A drone's camera tilts in a yoke, driven by a motor on one side. On the other it needs a bearing pin through which the camera's cable can pass.
- Datum: the yoke's outer face, 0, inward positive.
- Yoke: plastic, 1.5 mm thick, with a 4.1 mm hole and a recess 5.6 mm across and 0.4 mm deep in its outer face.
- Ball bearing MR74 in the camera: 4 mm bore, from 2.8 to 5.3 mm.
- Cable: fine coaxial cores in a 2.4 mm sleeve. They twist as the camera tilts through 135° and must not chafe.
- The pin is inserted from outside after the camera is in place, and must not stand proud, as a cover lies over it.
- Load: a 7 g camera, and a 1 m drop.
- 60,000 a year.

Between a 4 mm bearing and a 2.4 mm sleeve there is little room for a wall, and the outside must be round and true. A moulded tube that thin would be weak and hard to keep in size. I turn it from free-cutting brass bar, in one chucking, with the parted end faced and eased afterwards.

- Outside 4 mm, bore 2.5 mm: a 0.75 mm wall all round, and 0.05 mm a side for the sleeve.
- A flange 5.5 mm wide and 0.4 mm thick fills the yoke's recess flush and sets the depth. The pin is bonded there.
- Below the flange it is 4.9 mm long: 1.1 mm in the yoke, 1.3 mm across the gap and the bearing's full 2.5 mm.
- A 0.3 mm chamfer leads it into the bearing, which it enters blind. The 4 mm outside is turned to between 3.98 and 3.99 mm, so that it slips in: the bearing's bore may be as small as 3.992 mm, and the force on a tight pin would pass through the balls and dent their tracks.
- Both mouths of the bore are eased by 0.2 mm, so that no sharp edge meets the sleeve.

CAD program (CadQuery, mm):

```python
"""Pitch journal. Hollow, for the camera's lead; bonded in the yoke.
z = 0 is the flange's seat, 0.4 inside the yoke's outer face, and z points inward. YOKE_X and PITCH_BEARING_X count from the camera's middle."""

import cadquery as cq

YOKE_X = 15
YOKE_T = 1.5
PITCH_BEARING, PITCH_BEARING_X = (4, 7, 2.5), -13.7  # MR74: bore, outside, width
JOURNAL_BORE, JOURNAL_FLANGE, JOURNAL_CHAMFER, JOURNAL_EASE = 2.5, (5.5, 0.4), 0.3, 0.2
JOURNAL_SEAT = YOKE_X + YOKE_T - JOURNAL_FLANGE[1]  # its flange lies flush
JOURNAL_LENGTH = JOURNAL_SEAT + PITCH_BEARING_X + PITCH_BEARING[2]


r, bore, (flange, thick), end = PITCH_BEARING[0] / 2, JOURNAL_BORE / 2, JOURNAL_FLANGE, JOURNAL_LENGTH
journal = (
    cq.Workplane("XZ")
    .polyline([
        (bore, JOURNAL_EASE - thick), (bore + JOURNAL_EASE, -thick), (flange / 2, -thick), (flange / 2, 0), (r, 0),
        (r, end - JOURNAL_CHAMFER), (r - JOURNAL_CHAMFER, end), (bore + JOURNAL_EASE, end), (bore, end - JOURNAL_EASE),
    ])
    .close()
    .revolve(360, (0, 0, 0), (0, 1, 0))
)

result = journal
```
